In a combat robot, the recess for the lifting arm widens towards the front, and this wall makes the step on the right side. Take x outward from the centreline, y forward from the front end of the channel wall, z up from the base plate. The channel wall fills x = 47 to 54.9 and has M5 threads in its end at x = 51, z = 29.5 and 62.5. A bulkhead 7.9 thick, centred on y = 103, begins at x = 70.4 with M5 threads at the same heights. M5 screws come up through the base at x = 66.5, y = 5 and 103. The arm's side moves at x = 41.3; a link's face passes at x = 58.4 and its pin's end at 61.2, reaching back to y = 13.8. Cables up to 11 mm thick cross at y = 20, 42, 64 and 86, z = 11.5, in grommets for 16 mm holes. The deck is at z = 92. Indoor use with hard knocks; one a year.

The wall has to turn a corner, tie two plates together and stay out of the way of a moving link. I mill it from 6061 plate as one L, so the corner needs no joint of its own.

- The long leg's inner face is at x = 62.5. That leaves 1.3 mm to the pin's end and 4.1 mm to the link.
- The short leg is 7.94 mm deep, so its front face stays 5.9 mm behind the link. It reaches in to x = 44, which covers the channel wall's end and leaves 2.7 mm to the arm.
- Both legs are 7.94 mm thick. An M5 thread in the bottom edge then keeps about 1.5 mm of metal on each side.
- All four screws into the neighbours are countersunk, so no head stands in the link's gap.
- Four 16 mm holes take the grommets.

The piece is tumbled and painted after drilling.

The part in build123d (millimetres):

```python
"""Right jog. Here y = 0 lies 56 ahead of the channel wall's front end, and z = 0 is the ground, 17.46 below the top of the base plate."""

import math
from collections import namedtuple
from build123d import *

THREAD = {3: 0.5, 4: 0.7, 5: 0.8, 6: 1.0, 8: 1.0, 10: 1.0, 16: 1.5, 20: 1.0}  # pitches; M8 and larger are fine
CLEAR = {3: 3.4, 4: 4.5, 5: 5.5, 6: 6.6}
SINK = 2.24  # ISO 10642 head, in diameters
EDGE_THREAD = 14  # depth of the tapped holes in a plate's edge
BORE_LEAD = 0.3
CLEARANCE, BASE_T, SILL = 12.7, 4.76, 15.875  # heights under the tubes
TUBE = 76.2
FLOOR = CLEARANCE + BASE_T
TUBE_Z = FLOOR + SILL
DECK = TUBE_Z + TUBE
WALL_T = 7.94
CHANNEL_X = 47
JOG_X = 62.5
JOG_Y = -56
FRONT_BULKHEAD_Y = 47
TIE_Z = (47, 80)
JOG_FEET = (-51, 47)
GROMMET_HOLE = 16
LOW_WAY = 29
JOG_WAYS = (-36, -14, 8, 30)


def polar(radius, degrees, centre=(0, 0)):
    return centre[0] + radius * math.cos(math.radians(degrees)), centre[1] + radius * math.sin(math.radians(degrees))


def outline(*corners):
    """A face inside a taut band laid anticlockwise round circles (x, y, r); a negative r is hollow, none is a sharp corner."""
    corners = [(*c, 0)[:3] for c in corners]
    runs = []
    for a, b in zip(corners, corners[1:] + corners[:1]):
        out = math.degrees(math.atan2(b[1] - a[1], b[0] - a[0]) - math.asin((b[2] - a[2]) / math.dist(a[:2], b[:2]))) - 90
        runs.append((polar(a[2], out, a), polar(b[2], out, b), out))
    edges = []
    for before, c, after in zip(runs[-1:] + runs, corners, runs):
        if c[2]:
            turn = (after[2] - before[2]) % 360 - 360 * (c[2] < 0)
            edges.append(Edge.make_three_point_arc(before[1], polar(c[2], before[2] + turn / 2, c), after[0]))
        edges.append(Edge.make_line(*after[:2]))
    return Face(Wire(edges))


def oblong(x0, x1, y0, y1, r=0):
    return outline((x0 + r, y0 + r, r), (x1 - r, y0 + r, r), (x1 - r, y1 - r, r), (x0 + r, y1 - r, r))


def rise(face, z0, z1, mode=Mode.ADD, plane=Plane.XY):
    """Extrudes a sketch from z0 to z1 along the plane's normal."""
    extrude(plane.offset(z0) * face, z1 - z0, dir=plane.z_dir, mode=mode)


Bore = namedtuple("Bore", "kind at along d depth")
UP = (0, 0, 1)
RIGHT = (1, 0, 0)
BACK = (0, -1, 0)


def core_of(bore):
    """Diameter and full depth of the drilled hole under a blind thread or seat."""
    if bore.kind == "seat":
        return round(bore.d - 0.2, 1), bore.depth + 0.5
    return round(bore.d - THREAD[bore.d], 1), bore.depth + 2.5 * THREAD[bore.d]


def drill(bores):
    cutters = []
    for b in bores:
        line = [(b.d / 2, 0), (b.d / 2, b.depth), (0, b.depth)]
        if b.kind == "sunk":
            line = [(SINK * b.d / 2, 0), (CLEAR[b.d] / 2, (SINK * b.d - CLEAR[b.d]) / 2), (CLEAR[b.d] / 2, b.depth), (0, b.depth)]
        if b.kind in ("blind", "seat"):
            d, depth = core_of(b)
            line[2:] = [(d / 2, b.depth), (d / 2, depth), (0, depth + 0.3 * d)]
        if b.kind in ("ream", "seat", "lead"):
            line[:1] = [(b.d / 2 + BORE_LEAD, 0), (b.d / 2, BORE_LEAD)]
        section = Face(Wire.make_polygon([(0, 0, 0), *((r, 0, z) for r, z in line)]))
        cutters.append(Plane(b.at, z_dir=b.along) * Solid.revolve(section, 360, Axis.Z))
    if cutters:
        add(cutters, mode=Mode.SUBTRACT)


Angle = namedtuple("Angle", "face leg tip foot bores")
JOG = Angle(oblong(JOG_Y, FRONT_BULKHEAD_Y + 8, FLOOR, DECK), (JOG_X, JOG_X + WALL_T), CHANNEL_X - 3, (JOG_Y, JOG_Y + WALL_T),
            [Bore("sunk", (JOG_X, FRONT_BULKHEAD_Y, z), RIGHT, 5, WALL_T) for z in TIE_Z] + [Bore("sunk", (CHANNEL_X + WALL_T / 2, JOG_Y + WALL_T, z), BACK, 5, WALL_T) for z in TIE_Z]
            + [Bore("drill", (JOG_X, y, LOW_WAY), RIGHT, GROMMET_HOLE, WALL_T) for y in JOG_WAYS] + [Bore("blind", (JOG_X + WALL_T / 2, y, FLOOR), UP, 5, EDGE_THREAD) for y in JOG_FEET])
wall = JOG
side = 1

with BuildPart() as piece:
    rise(wall.face, *wall.leg, plane=Plane.YZ)
    rise(oblong(*wall.foot, FLOOR, DECK), min(wall.tip, wall.leg[0]), max(wall.tip, wall.leg[1]), plane=Plane.YZ)
    drill(wall.bores)
    if side < 0:
        mirror(about=Plane.YZ, mode=Mode.REPLACE)

result = piece.part
```
